- Carries the motor of a small toy over its gear shaft and keeps the loose gear parts in place. Datum: floor under the centre; x rearward, y right, z up, mm.
- Chassis: flat top z 18.9; Ø2 dowels 2.4 high at (−7.8, ±13.4); screw posts end at z 28.8 at (−14.5, −12.2) and (14.5, 5.8), 2 mm screws.
- Gear shaft Ø2 at x 4, z 21.2, in open-topped saddles 5.2 wide, |y| 15.9–17.4, top z 22.3. It may lift with about 5 N.
- Motor axis x 0, z 30.3: body Ø20 with flats 15 apart above and below, y −15.7 to 9.3; end bosses Ø6 × 1.6 at −y, Ø10 × 2 at +y.
- Motor cap above z 30.3: Ø1.6 pegs at (−14.5, −4.6), (14.5, −1.8).
- Ratchet cup Ø15.2 on the gear shaft, outer face y 21.9, must not drift outward off the pawls inside it.
- Backstop: Ø3.6 hub at x 15, z 11.5, y 22.6–24.4, on trunnions in open-topped saddles, top z 13.3, which it must not leave; arm, tangent to its top, rises 25° forward, may lift 7° more.
- A Ø0.9 lead crosses at y 14.1.
- 100,000 yearly.

Everything here is held by closing something that is open above or at the side, so one ABS moulding does the work of several clips.

It is an open box with 1.2 mm side walls, which stands on the chassis and is located by the two dowels. It ends at the motor's axis. The seats for the two end bosses are then half-rounds open to the top, and the motor is simply laid in. Notches over the chassis saddles stop 0.1 mm above the gear shaft and keep it down.

On the right hangs a 1.5 mm keeper plate. Its face stands 0.2 mm outside the ratchet cup. Its lower edge lies 0.2 mm over the backstop's hub and then slopes up at about 30°, so its front end meets the arm after the permitted 7° and ends the lift.

Two lugs take the screws and the cap's pegs. A 1 mm slot across the top holds the lead away from the gears.

CAD program (CadQuery, mm):

```python
"""Gear frame. Stands on two dowels, cradles the motor, and shuts the saddles of the cross shaft and of the backstop"""

from math import cos, radians, sqrt, tan
import cadquery as cq

DRAFT = 0.5  # degrees, on ribs and hidden walls
WALL = 1.5
THIN_WALL = 1.2
SIDES = (-1, 1)
MODULE = 0.5
MOTOR_TEETH = 8
GEAR_TEETH = 32
CENTRES = MODULE * (MOTOR_TEETH + GEAR_TEETH) / 2
SHAFT_D = 2
LEAD_IN = 0.3
WHEEL_D = 24
AXLE_Z, CROSS_X = WHEEL_D / 2, 4
RISE = sqrt(CENTRES**2 - CROSS_X**2)
CROSS_Z, MOTOR_Z = AXLE_Z + RISE, AXLE_Z + 2 * RISE
BEARING_Y = (15.9, 17.4)
KEEPER_Y = (22.1, 23.6)
BACKSTOP_X = 15
BACKSTOP_Z = 11.5
BACKSTOP_H = 1.8
BACKSTOP_RISE = 25
BACKSTOP_LIFT = 7
BACKSTOP_PLAY = 0.2
KEEPER_X, KEEPER_WEB_X = (9.2, 16.5), (12.2, 13.4)
ROOF_Z = (17.6, 18.9)
SADDLE_W = 5.2
SADDLE_TOP = CROSS_Z + SHAFT_D / 2 + 0.1
CLEAR_D = 2.2
NOSE_D = 6
END_BOSS_D = 10
FRAME_X, FRAME_LOW_Z, CRADLE_Y, WIRE_SLOT_Y = 11.5, 27, (9.5, 10.9), (13.6, 14.6)
LUG_X, LUG_Y, PEG_D = 17.6, ((-15.2, -2.6), (-3.8, 8.8)), 1.6
FRAME_SCREWS, FRAME_PEGS = ((-14.5, -12.2), (14.5, 5.8)), ((-14.5, -4.6), (14.5, -1.8))
DOWEL_X = -7.8
DOWEL_Y = 13.4
DOWEL_D = 2


def both(side, span):
    """A span from the middle outward, on that side."""
    return side * span[0], side * span[1]


def about(middle, width):
    return middle - width / 2, middle + width / 2


def pad(x, y, z, draft=DRAFT):
    """A block with that outline at z[0], which narrows by the draft toward z[1]."""
    foot = cq.Plane((sum(x) / 2, sum(y) / 2, z[0]), (1, 0, 0), (0, 0, z[1] - z[0]))
    return cq.Workplane(foot).rect(abs(x[1] - x[0]), abs(y[1] - y[0])).extrude(abs(z[1] - z[0]), taper=draft)


def post(at, d, z, draft=DRAFT):
    """A round post or hole of diameter d at z[0], which narrows by the draft toward z[1]."""
    end_r = d / 2 - abs(z[1] - z[0]) * tan(radians(draft))
    return (
        cq.Workplane("XZ", origin=(*at, 0))
        .polyline([(0, z[0]), (d / 2, z[0]), (end_r, z[1]), (0, z[1])])
        .close()
        .revolve(360, (0, 0), (0, 1))
    )


def across(x, z, r, y):
    """A cylinder along y."""
    return cq.Workplane("XZ", origin=(x, max(y), z)).circle(r).extrude(abs(y[1] - y[0]))


def keeper():
    """Hangs beside the ratchet's cup and keeps it over the pawls; its lower edge holds the backstop in its saddles and ends its lift."""
    slope, foot = radians(BACKSTOP_RISE + BACKSTOP_LIFT), BACKSTOP_Z + BACKSTOP_H + BACKSTOP_PLAY
    corner = BACKSTOP_Z + BACKSTOP_H / cos(slope) + (BACKSTOP_X - KEEPER_X[0]) * tan(slope)
    below = (
        cq.Workplane("XZ", origin=(0, sum(KEEPER_Y) / 2, 0))
        .polyline([(KEEPER_X[0], foot), (BACKSTOP_X + 0.6, foot), (KEEPER_X[0], corner)])
        .close()
        .extrude(WALL, both=True)
    )
    return (
        pad(KEEPER_X, KEEPER_Y, (MOTOR_Z, foot))
        .cut(below)
        .faces()
        .filter(lambda f: f.normalAt().x < -0.2 and f.normalAt().z < -0.2)
        .edges("<Y")
        .chamfer(0.5)
    )


inner_x, down = FRAME_X - THIN_WALL, (MOTOR_Z, ROOF_Z[1])
frame = pad((-FRAME_X, FRAME_X), (-BEARING_Y[1], BEARING_Y[1]), down)
for y in ((-BEARING_Y[0], CRADLE_Y[0]), (CRADLE_Y[1], BEARING_Y[0])):
    frame = frame.cut(pad((-inner_x, inner_x), y, down))
frame = (
    frame
    .cut(pad((-FRAME_X - 0.5, FRAME_X + 0.5), WIRE_SLOT_Y, (FRAME_LOW_Z, MOTOR_Z), -1))  # keeps the plus lead off the gears
    .cut(across(0, MOTOR_Z, NOSE_D / 2 + 0.02, both(-1, (BEARING_Y[0] - 0.5, BEARING_Y[1]))))
    .cut(across(0, MOTOR_Z, END_BOSS_D / 2 + 0.02, (CRADLE_Y[0] - 0.5, CRADLE_Y[1] + 0.5)))
    .cut(pad(about(CROSS_X, SHAFT_D + 1.4), (CRADLE_Y[0] - 0.5, CRADLE_Y[1] + 0.5), (ROOF_Z[1], SADDLE_TOP + 0.4), 1))
)
for side, y, screw, peg in zip(SIDES, LUG_Y, FRAME_SCREWS, FRAME_PEGS):
    dowel = (DOWEL_X, side * DOWEL_Y)
    frame = (
        frame
        .cut(pad(about(CROSS_X, SADDLE_W + 0.4), both(side, (BEARING_Y[0] - 0.5, BEARING_Y[1] + 0.5)), (ROOF_Z[1], SADDLE_TOP)))
        .union(pad(about(DOWEL_X, 3 * DOWEL_D), about(side * DOWEL_Y, 3 * DOWEL_D), (ROOF_Z[1], ROOF_Z[1] + THIN_WALL)))
        .cut(post(dowel, DOWEL_D + 0.05, (ROOF_Z[1], ROOF_Z[1] + THIN_WALL), 0))
        .cut(post(dowel, DOWEL_D + 2 * LEAD_IN, (ROOF_Z[1], ROOF_Z[1] + LEAD_IN), 45))
        .union(pad(both(side, (FRAME_X - 0.5, LUG_X)), y, (MOTOR_Z, MOTOR_Z - WALL)))
        .cut(post(screw, CLEAR_D, (MOTOR_Z - WALL, MOTOR_Z), 0))
        .cut(post(peg, PEG_D + 0.1, (MOTOR_Z - WALL, MOTOR_Z), -2))
    )
frame = (
    frame
    .union(pad((FRAME_X - 0.5, KEEPER_WEB_X[1]), BEARING_Y, down))
    .union(pad(KEEPER_WEB_X, (BEARING_Y[0], KEEPER_Y[0] + 0.5), down))
    .union(keeper())
)

result = frame
```
